Design the sealing cup of a vacuum lifter for flat metal sheet. Each cup carries 0.82 kN and must hold twice that at -60 kPa.

Datum: the cup's axis.
- An aluminium backing plate, 170 mm in diameter and 4.76 mm thick, becomes part of the cup.
- Above it comes a steel hub. Its foot, 44 mm in diameter and 8.5 mm high, is screwed hard down on the plate's bare middle. Its shoulder, 60 mm in diameter, must seal on your part.
- Four countersunk screws on a 16 mm radius, and the central air hole, are reached from below.

Sheets are oily, from 2 mm thick, and may be crowned to a radius of 1.2 m. Only soft material may touch them. A parking leg can stand 120 mm from the axis. We use 1200 a year.

Oil decides on nitrile. It is compression moulded round the plate and bonded to it.

Twice the load at -60 kPa needs 186 mm of working diameter. The lip is 225 mm across, inside the leg's 120 mm radius. The skirt beyond the plate passes on only part of its load, so I count 195 mm: 1.79 kN, 2.2 times the load.

The lip thins to 1.5 mm and stands 6 mm proud of the bearing rings inside it. A 1.2 m crown falls away about 5 mm between the innermost ring and the lip, so it still seals. Five rings, 5 mm wide and 2 mm high, bear thin sheet, and eight 4 mm grooves let the air out between them.

Above the plate the rubber is 10 mm thick where the hub's foot leaves 8.5, so tightening squeezes it by 1.5 mm and seals the shoulder. A 46 mm bore leaves the plate bare for foot and screws.

CAD program (build123d, mm):

```python
"""Pad."""

from build123d import *

MEDIUM = 4.76
PAD_D, PAD_BACK_D, PAD_SEATED_H, PAD_BACK_STEP = 225, 145, 18, 7
LIP_STROKE, LIP_W, LIP_T = 6, 2, 1.5  # the dished lip stands this far proud of the rings: it seals on a crown down to R 1 m, and some 30 N press it flat
PAD_H = PAD_SEATED_H + LIP_STROKE  # drawn as moulded, before the vacuum has drawn it down on its rings
PAD_PLATE_D = 170
PAD_PLATE_T = MEDIUM
PAD_PLATE_TOP = LIP_STROKE + 8
PAD_BORE = 46
RIB_H, RIB_W, RIB_PITCH, RIB_COUNT, GROOVE_W, GROOVE_COUNT = 2, 5, 14, 5, 4, 8
PAD_FACE = LIP_STROKE + RIB_H


def outline(points, plane=Plane.XZ):
    """A closed outline; a third number is the radius of the arc that leads to its point, positive if it turns clockwise."""
    with BuildSketch(plane) as section:
        with BuildLine():
            for start, end in zip(points, [*points[1:], points[0]]):
                if len(end) == 3:
                    RadiusArc(start[:2], end[:2], end[2])
                else:
                    Line(start[:2], end)
        make_face()
    return section.sketch


PAD_PLATE_LOW = PAD_PLATE_TOP - PAD_PLATE_T
PAD_UNDERSIDE = [(PAD_BORE / 2, PAD_PLATE_LOW), (PAD_BORE / 2, PAD_FACE), (PAD_PLATE_D / 2 + 3, PAD_FACE), (PAD_D / 2 - LIP_W, 0), (PAD_D / 2, 0)]
PAD_BACK = [(PAD_D / 2, LIP_T), (PAD_PLATE_D / 2 + 5, PAD_PLATE_TOP), (PAD_BACK_D / 2 + 3, PAD_H - PAD_BACK_STEP, -36), (PAD_BACK_D / 2, PAD_H - 4, 3.2), (PAD_BACK_D / 2 - 4, PAD_H, -4),
            (PAD_BORE / 2, PAD_H), (PAD_BORE / 2, PAD_PLATE_TOP)]
PAD_POCKET = [(PAD_PLATE_D / 2, PAD_PLATE_TOP), (PAD_PLATE_D / 2, PAD_PLATE_LOW)]

with BuildPart() as pad:
    revolve(outline(PAD_UNDERSIDE + PAD_BACK + PAD_POCKET), Axis.Z)
    with BuildSketch(Plane.XY.offset(PAD_FACE)):  # rings that bear the sheet over the whole face, with grooves for the air
        for k in range(RIB_COUNT):
            outside = PAD_PLATE_D / 2 - k * RIB_PITCH
            Circle(outside)
            Circle(outside - RIB_W, mode=Mode.SUBTRACT)
        with PolarLocations(PAD_PLATE_D / 4, GROOVE_COUNT):
            Rectangle(PAD_PLATE_D / 2 + 2, GROOVE_W, mode=Mode.SUBTRACT)
    extrude(amount=-RIB_H)

result = pad.part
```
